The lower port of a grab's cylinder lies where waste would tear a hose off. Bring its oil up the barrel in a rigid line to a hose connection near the top. We need 240 a year.

Origin: the cylinder's top pin; z runs down the cylinder's axis, x toward the grab's body.

- Port: a 16 mm hole in the barrel at z = 536, turned 20 degrees from x toward −y. The barrel is 120 mm outside and 103 inside there; nothing may stand into the bore.
- Clamp: holds a 16 mm line parallel to the barrel, 101 mm from the axis, at the same angle, z = 215.
- Hose nipple: a weld end of 16 mm with a 9 mm bore, at (56, −101, 214), facing along (0.38, 0, 0.92).

Pressure reaches 220 bar; the flow is 14 l/min.

Port, clamp and nipple are all made for 16 mm, so the open questions are the wall and the route. I use precision steel tube in S235, 16 × 3. Its 10 mm bore suits the nipple's 9 mm and carries 14 l/min at 3 m/s. At 220 bar the inner wall sees 22 × (16² + 10²) / (16² − 10²) = 50 MPa.

The tube leaves the barrel squarely, runs up parallel to it through the clamp, crosses to the side near z = 160 and turns back down to face the hose. That takes three bends, all of 24 mm radius, one and a half diameters, so one bending tool makes the whole piece.

The lower end stops 53 mm from the cylinder's axis, 1.5 mm short of the bore, and is welded round the hole. At the other end, about 26 mm of straight tube remains before the nipple for the butt weld.

CAD program (FreeCAD, mm):

```python
"""Rod pipe."""

import math
import FreeCAD as App
import Part
from FreeCAD import Vector


def sin(angle):
    return math.sin(math.radians(angle))


def cos(angle):
    return math.cos(math.radians(angle))


def polar(radius, angle):
    return Vector(radius * cos(angle), radius * sin(angle), 0)


HINGE_R, HINGE_Z = 550, 1145
TOP_R, TOP_Z = 445, 2125  # the cylinder's top pin
LEVER, LEVER_ANGLE = 320, 52  # hinge to rod pin


def lean_at(closing):
    """Lean from the plumb line."""
    reach = Vector(HINGE_R - TOP_R, HINGE_Z - TOP_Z, 0) + polar(LEVER, LEVER_ANGLE - closing)
    return math.degrees(math.atan2(reach.x, -reach.y))


def fillet_polyline(points, radius):
    """Wire through the points, with its corners rounded."""
    edges = []
    start = points[0]
    for before, corner, after in zip(points, points[1:], points[2:]):
        u = (before - corner).normalize()
        v = (after - corner).normalize()
        half = u.getAngle(v) / 2
        setback = radius / math.tan(half)
        middle = corner + (u + v).normalize() * (radius / math.sin(half) - radius)
        arc_start, arc_end = corner + u * setback, corner + v * setback
        edges.append(Part.LineSegment(start, arc_start).toShape())
        edges.append(Part.Arc(arc_start, middle, arc_end).toShape())
        start = arc_end
    edges.append(Part.LineSegment(start, points[-1]).toShape())
    return Part.Wire(edges)


LEAN = lean_at(0)
CAP_PORT_AT, ROD_PORT_AT, ROD_PORT_ANGLE = 78, 536, -20
PIPE_D, PIPE_WALL, PIPE_BEND_R, PIPE_OFF, PIPE_IN, PIPE_DROP = 16, 3, 24, 101, 53, 147
PLUMB = Vector(sin(LEAN), 0, cos(LEAN))
ROD_PIPE = [*(polar(r, ROD_PORT_ANGLE) + Vector(0, 0, z) for r, z in ((PIPE_IN, ROD_PORT_AT), (PIPE_OFF, ROD_PORT_AT), (PIPE_OFF, 160))),
            *(Vector(0, -PIPE_OFF, CAP_PORT_AT) + PLUMB * drop for drop in (90, PIPE_DROP))]
points = ROD_PIPE
d = PIPE_D
wall = PIPE_WALL
radius = PIPE_BEND_R

path = fillet_polyline(points, radius)


def rod_along_path(r):
    profile = Part.Wire([Part.Circle(points[0], points[1] - points[0], r).toShape()])
    return path.makePipeShell([profile], True, False)


pipe = rod_along_path(d / 2).cut(rod_along_path(d / 2 - wall))

result = pipe
Part.show(result)
```
